Three equal wheels carry a toy jet of at most 35 g over smooth floors, up to a take-off speed of about 8.4 m/s. Each runs freely on a fixed stainless wire of 0.7 mm, between a bend in the wire and a cap of 2.5 mm diameter, which leave 5.6 mm between them on the nose leg and 5.8 mm at each end of the main leg. At rest a wheel bears about 0.12 N, and a hard landing can put 1.7 N on it. The outside diameter may be up to 16 mm, and open spokes are wanted for looks. That makes 300,000 wheels a year, with no lubrication.

At 8.4 m/s a 14.5 mm wheel turns 184 times a second, yet its bore slides at only about 0.5 m/s under a tenth of a newton. PP runs dry on stainless wire at that load, so there is no bearing, and the wheel is a single moulding.

The 0.9 mm bore leaves 0.2 mm of play on the wire. A short hub would let the wheel wobble, so the hub is 5.3 mm long, and the tilt stays near 2 degrees. It narrows to a 2.4 mm sleeve on the outside, to match the cap, and leaves 0.3 mm of end play up to the nose leg's bend, and 0.5 mm up to the main leg's.

The rim is 1.3 mm square with rounded edges. Four curved spokes, 0.8 mm thick, carry it: they can flex as the rim shrinks in cooling, where straight ones would pull it out of round. The mould parts through rim and spokes.

CAD program (CadQuery, mm):

```python
"""Wheel."""

import cadquery as cq

WHEEL_D, RIM, SPOKES, SPOKE = 14.5, 1.3, 4, 0.8
WHEEL_HUB_D, WHEEL_SLEEVE_D, WHEEL_BORE = 3, 2.4, 0.9
WHEEL_INSIDE, WHEEL_OUTSIDE = 1.3, 4  # the hub's ends, from the rim's middle


def ribbon(points, width):
    """A narrow band along a smooth curve through the points."""
    line = cq.Edge.makeSpline([cq.Vector(x, y, 0) for x, y in points])
    count = 3 * len(points)
    steps = [k / count for k in range(count + 1)]
    sides = []
    for way in (1, -1):
        side = [line.positionAt(t) + line.tangentAt(t).cross(cq.Vector(0, 0, way * width / 2)) for t in steps[::way]]
        sides.append([(p.x, p.y) for p in side])
    there, back = sides
    return cq.Workplane("XY").spline(there).lineTo(*back[0]).spline(back[1:], includeCurrent=True).close()


rim = (
    cq.Workplane("XZ")
    .placeSketch(cq.Sketch().rect(RIM, RIM).vertices().fillet(0.5).moved(cq.Location(cq.Vector(WHEEL_D / 2 - RIM / 2, 0, 0))))
    .revolve(360, (0, 0, 0), (0, 1, 0))
)

hub = (
    cq.Workplane("XZ")
    .polyline([
        (WHEEL_BORE / 2, -WHEEL_INSIDE + 0.2),
        (WHEEL_BORE / 2 + 0.2, -WHEEL_INSIDE),
        (WHEEL_HUB_D / 2 - 0.1, -WHEEL_INSIDE),
        (WHEEL_HUB_D / 2, 0),
        (WHEEL_HUB_D / 2 - 0.1, WHEEL_INSIDE),
        (WHEEL_SLEEVE_D / 2, WHEEL_INSIDE + 0.3),
        (WHEEL_SLEEVE_D / 2 - 0.05, WHEEL_OUTSIDE),
        (WHEEL_BORE / 2, WHEEL_OUTSIDE),
    ])
    .close()
    .revolve(360, (0, 0, 0), (0, 1, 0))
)

spoke = ribbon([(1, -0.1), (2.6, -0.6), (4, 0), (5.2, 1.1), (6.4, 1.3)], SPOKE).extrude(SPOKE / 2, both=True)

wheel = hub.union(rim)
for k in range(SPOKES):
    wheel = wheel.union(spoke.rotate((0, 0, 0), (0, 0, 1), k * 360 / SPOKES))

result = wheel
```
